A robot's conical forearm cover spins on a bearing at its wide end. The part wanted here links cover and bearing, and carries the magnetic ring that reports the angle.
- Bearing: 30 x 42 x 7. Its elbow-side face is the datum.
- Cover: 50.4 mm bore, six 3.4 mm holes at 60 degrees, 2.5 mm from the datum toward the hand. The cover's outside is 54 mm there.
- Magnetic ring: 38 x 48 x 1.5 mm, with its read face 3.5 mm from the datum toward the elbow.
- A fixed collar of 32 mm diameter passes through on the elbow side.
- Loads: 1.5 N m of twist; a 200 N pull on the hand, which must reach the bearing's outer ring.
- The cover must come off without disturbing the bearing.

A child pulling the hand pulls the cover away from the elbow, so the ring needs a shoulder on the elbow side of the bearing. That fixes the section: a 41.99 mm seat, 7.5 mm deep, over a 2 mm shoulder with a 38 mm bore. The bore clears the fixed collar by 3 mm all round.

The shoulder's outer face is where the magnetic ring is glued, which puts its read face exactly 3.5 mm from the bearing. Seat, bore and face are turned to one axis, so the track doesn't wobble. The flat face doesn't centre it, though: 0.1 mm off centre is about 0.3 degrees of error. A close-fitting 38 mm plug, pushed through the magnetic ring into the shoulder's bore, must hold it central while the glue sets.

Outside, 50.3 mm slips into the cover. The wall over the bearing is 4.15 mm and takes six radial M3 threads. M3 x 5 screws through the cover get about 3 mm of thread and end 1 mm short of the bearing. With them and the hand's set screw out, the cover slides off and the bearing stays. 6061 is ample for these loads.

CAD program (build123d, mm):

```python
"""Forearm ring. z runs toward the hand; the datum, the bearing's elbow-side face, lies at z = 74."""

import math
from collections import namedtuple
from build123d import *

CONE_D = 54
RING_ANGLES = range(0, 360, 60)
CONE_SCREW_Z = 76.5
TIGHT = 0.01                           # interference of a bearing on its shaft (k6) and in its housing (N7); a shoulder locates each
PITCH = {2.5: 0.45, 3: 0.5, 4: 0.7, 5: 0.8, 6: 1.0, 8: 1.25}
CLEAR = {2.5: 2.9, 3: 3.4, 4: 4.5, 5: 5.5, 6: 6.6}
SINK = {3: 6.8, 4: 9.1, 6: 13.5}       # ISO 10642 countersinks
COUNTERBORE = {3: 6.0, 4: 8.0}
Holes = namedtuple("Holes", "kind d at way depth through head", defaults=(True, 0))


def polar(r, angle, z=0):
    return (r * math.cos(math.radians(angle)), r * math.sin(math.radians(angle)), z)


def radial(kind, d, r, z, angles, depth, through=True):
    return [Holes(kind, d, [polar(r, a, z)], polar(-1, a), depth, through) for a in angles]


def bearing_seat(bearing):
    return bearing[1] - TIGHT


def tap_drill(d):
    return round(d - PITCH[d] + 0.001, 1 if d > 3 else 2)


def drilled_depth(h):
    """Depth of the full diameter of the drill."""
    return h.depth + (0 if h.through or h.kind == "drill" else 3 * PITCH[h.d] if h.kind == "tap" else 1.5)


def drill(*tables):
    """Cuts rows of Holes into the part that is being built."""
    for h in tables:
        d = CLEAR[h.d] if h.kind in ("sink", "counterbore") else h.d
        line = {"sink": lambda: [(SINK[h.d], -0.01), (SINK[h.d], 0), (d, (SINK[h.d] - d) / 2)],
                "counterbore": lambda: [(COUNTERBORE[h.d], -0.01), (COUNTERBORE[h.d], h.head), (d, h.head)]}.get(h.kind, lambda: [(d, -0.01)])()
        line.append((d, h.depth))
        tip = h.depth
        if not h.through:
            core = tap_drill(h.d) if h.kind == "tap" else d - 0.2 * (h.kind == "ream")
            line += [(core, h.depth), (core, drilled_depth(h))] if core < d else []
            tip = drilled_depth(h) + 0.3 * core
        tool = Solid.revolve(Face(Wire.make_polygon([(x / 2, 0, z) for x, z in [(0, -0.01), *line, (0, tip)]])), 360, Axis.Z)
        with Locations(*[Plane(p, z_dir=h.way).location for p in h.at]):
            add(tool, mode=Mode.SUBTRACT)


def broken(points):
    """Corners (diameter, z[, chamfer]) of a turned outline with their chamfers laid in; ("arc", R) bends the next side."""
    plain, out = [p for p in points if p[0] != "arc"], []
    for p in points:
        if p[0] == "arc" or len(p) == 2:
            out.append(p)
            continue
        k = plain.index(p)
        for q in (plain[k - 1], plain[(k + 1) % len(plain)]):
            f = p[2] / math.hypot((q[0] - p[0]) / 2, q[1] - p[1])
            out.append((p[0] + f * (q[0] - p[0]), p[1] + f * (q[1] - p[1])))
    return out


def section(points):
    """Half section of a turned piece, to be revolved about z."""
    points = broken(points)
    with BuildSketch(Plane.XZ) as half:
        with BuildLine():
            last, radius = points[0], None
            for p in [*points[1:], points[0]]:
                if p[0] == "arc":
                    radius = p[1]
                    continue
                ends = (last[0] / 2, last[1]), (p[0] / 2, p[1])
                RadiusArc(*ends, -radius) if radius else Line(*ends)
                last, radius = p, None
        make_face()
    return half.sketch


WRIST_BEARING = (30, 42, 7)
WRIST_BEARING_Z = 74
CODE_RING = (38, 48, 1.5)
CODE_RING_Z = 70.5
CONE_BORE = CONE_D - 3.6
FOREARM_RING = [(CODE_RING[0], CODE_RING_Z + CODE_RING[2]), (CONE_BORE - 0.1, CODE_RING_Z + CODE_RING[2]), (CONE_BORE - 0.1, WRIST_BEARING_Z + 7.5, 0.5),
                (bearing_seat(WRIST_BEARING), WRIST_BEARING_Z + 7.5, 0.4), (bearing_seat(WRIST_BEARING), WRIST_BEARING_Z), (CODE_RING[0], WRIST_BEARING_Z)]
FOREARM_RING_HOLES = radial("tap", 3, CONE_BORE / 2, CONE_SCREW_Z, RING_ANGLES, 4.5)
outline = FOREARM_RING
holes = FOREARM_RING_HOLES

with BuildPart() as piece:
    revolve(section(outline), Axis.Z)
    drill(*holes)

result = piece.part
```
